Until its cables are plugged in, a motor's two round sockets must be kept free of dust and splashes by a cover that comes off by hand, without tools. Each socket has a shell, 33 mm across and 18.5 mm high, on a 38 mm square flange. Four screw heads, 5.5 mm across, stand 4 mm above that flange at the corners of a 30 mm square. Fitters may wear gloves. 40,000 a year.

A soft cap that stretches over the shell needs no thread or latch, so I mould it in TPE.

It grips only where it should. A band 3 mm long, just under the top, is 32.6 mm across, 0.4 mm tighter than the shell. Below it the bore opens to 33.5 mm at the mouth, so the cap starts easily and comes off without dragging over its full height. The skirt is about 36 mm across, which passes between the four screw heads, and ends 1.5 mm above the flange.

For gloved fingers the top has a 39 mm rim. Two lugs, 11 mm wide, run down opposite sides, and a tab stands 1 mm out of the rim to pull at. The lugs end well above the screw heads. The mould parts at the rim: one half forms the dished top, the core half forms skirt, lugs and inside.

The part in build123d (millimetres):

```python
"""Dust cap. z = 0 is its mouth. A band inside grips the socket's shell; two lugs and a tab on the rim give the fingers a hold."""

from build123d import *

SHELL_D = 33
CAP_D, CAP_H, CAP_RIM_D, CAP_RIM_T = 36, 19, 39, 2
CAP_DISH_D, CAP_DISH, CAP_DISC_D, CAP_DISC = 33, 0.6, 28, 0.4
CAP_LUG_W, CAP_LUG_H = 11, 10.5
CAP_TAB_W, CAP_TAB = 9, 1
CAP_GRIP, CAP_GRIP_L = 0.4, 3


def outline(points, plane=Plane.XY):
    """A closed outline; a third number at a corner is its radius."""
    with BuildSketch() as sketch:
        with BuildLine():
            Polyline(*[p[:2] for p in points], close=True)
        make_face()
        for x, y, radius in [p for p in points if len(p) == 3]:
            fillet(sketch.vertices().sort_by_distance((x, y, 0))[0], radius)
    return plane * sketch.sketch


def half_section(points):
    return outline(points, Plane.XZ)


under, grip = CAP_H - CAP_RIM_T, (SHELL_D - CAP_GRIP) / 2
with BuildPart() as cap:
    revolve(half_section([
        (0, CAP_H), (CAP_RIM_D / 2, CAP_H, 0.5), (CAP_RIM_D / 2, under, 0.5), (CAP_D / 2 + 0.2, under), (CAP_D / 2 - 0.1, 0), (0, 0)]), Axis.Z)
    with BuildSketch(Plane.XZ) as lug:
        with Locations((0, CAP_H - 0.5)):
            Trapezoid(CAP_LUG_W, CAP_LUG_H - 0.5, 85, rotation=180, align=(Align.CENTER, Align.MIN))
        fillet(lug.vertices().group_by(Axis.Y)[0], CAP_LUG_W / 2.5)
    extrude(amount=CAP_RIM_D / 2, both=True)
    with BuildSketch(Plane.XY.offset(under + 0.3)):
        RectangleRounded(CAP_TAB_W, CAP_RIM_D / 2 + CAP_TAB, 0.5, align=(Align.CENTER, Align.MIN))
    extrude(amount=CAP_RIM_T - 0.3)
    revolve(half_section([
        (0, under), (grip, under), (grip, under - CAP_GRIP_L), (SHELL_D / 2 + 0.05, under - CAP_GRIP_L - 1), (SHELL_D / 2 + 0.25, 0), (0, 0)]), Axis.Z, mode=Mode.SUBTRACT)
    revolve(half_section([
        (0, CAP_H), (CAP_DISH_D / 2, CAP_H), (CAP_DISH_D / 2 - CAP_DISH, CAP_H - CAP_DISH), (CAP_DISC_D / 2 + CAP_DISC, CAP_H - CAP_DISH),
        (CAP_DISC_D / 2, CAP_H - CAP_DISH + CAP_DISC), (0, CAP_H - CAP_DISH + CAP_DISC)]), Axis.Z, mode=Mode.SUBTRACT)

result = cap.part
```
